A walking exoskeleton carries a 15 kg pack high on the wearer's back. One upright per set, ten a year, holds the pack's plate and the shoulder harness.

With heights in mm from its lowest bolt, it must:
- fasten to the rear of a 20 mm square post by M5 bolts at 0 and 25; the post ends at 38
- take the M5 bolts of the harness panel, in front, and the pack plate, behind, at 195 and 355
- stay below the top of the pack plate, at 390
- keep 20 between harness panel and pack plate
- bear 235 N in walking, with the pack's centre 130 behind it
- suit indoor use and be easy to replace in a school workshop.

Panel and pack plate stand 20 mm apart, so a 20 mm square tube fills the space and gives both a flat seat. The pack's moment is 235 N × 130 mm = 31 N·m. With a wall of 1.5 mm, and a bolt hole through front and rear, the section modulus is about 440 mm³ and the stress 70 MPa. S235 takes that easily.

At the foot, two bolts 25 mm apart turn the same moment into a pull of about 1.2 kN, which M5 carries.

I saw the tube to 392 mm: 12 mm below the lowest bolt and 25 mm above the highest, which ends it 10 mm under the pack plate's edge. The four 5.5 mm holes share one direction and one jig. A school workshop can repeat the piece with a saw and a drill.

The model, in build123d:

```python
"""Back tube. z points up and y backward; the lowest bolt lies at z = 140."""

from collections import namedtuple
from build123d import *

Y = Vector(0, 1, 0)
UP = (Align.CENTER, Align.CENTER, Align.MIN)
Box_section = namedtuple("Box_section", "w h wall r")
TUBE = Box_section(20, 20, 1.5, 3)  # width, depth, wall and outer corner radius
M5_HOLE = 5.5
SPLICE_Z = (140, 165)
BACK_FOOT, BACK_TOP = 128, 520
HARNESS_BOLTS_Z = (335, 495)
Bore = namedtuple("Bore", "at along d depth ream", defaults=(None,))


def across(at, along, d, width=TUBE.w, **more):
    """A hole through both walls of a tube; at lies on the tube's middle."""
    return Bore(Vector(at) - along * width / 2, along, d, width, **more)


BACK_BORES = [across((0, 0, z), Y, M5_HOLE) for z in SPLICE_Z + HARNESS_BOLTS_Z]


def drill(bores):
    for bore in bores:
        with Locations(Plane(bore.at, z_dir=bore.along)):
            Cylinder((bore.ream or bore.d) / 2, bore.depth, align=UP, mode=Mode.SUBTRACT)


SECTION_PLANE = {"X": Plane.YZ, "Y": Plane.ZX, "Z": Plane.XY}
Cut = namedtuple("Cut", "axis start end")  # a sawn length


def tube_section(box):
    with BuildSketch() as section:
        RectangleRounded(box.w, box.h, box.r)
        RectangleRounded(box.w - 2 * box.wall, box.h - 2 * box.wall, box.r - box.wall, mode=Mode.SUBTRACT)
    return section.sketch


BACK_CUT = Cut("Z", BACK_FOOT, BACK_TOP)
box = TUBE
cut = BACK_CUT
bores = BACK_BORES

with BuildPart() as tube:
    extrude(SECTION_PLANE[cut.axis].offset(cut.start) * tube_section(box), amount=cut.end - cut.start)
    drill(bores)

result = tube.part
```
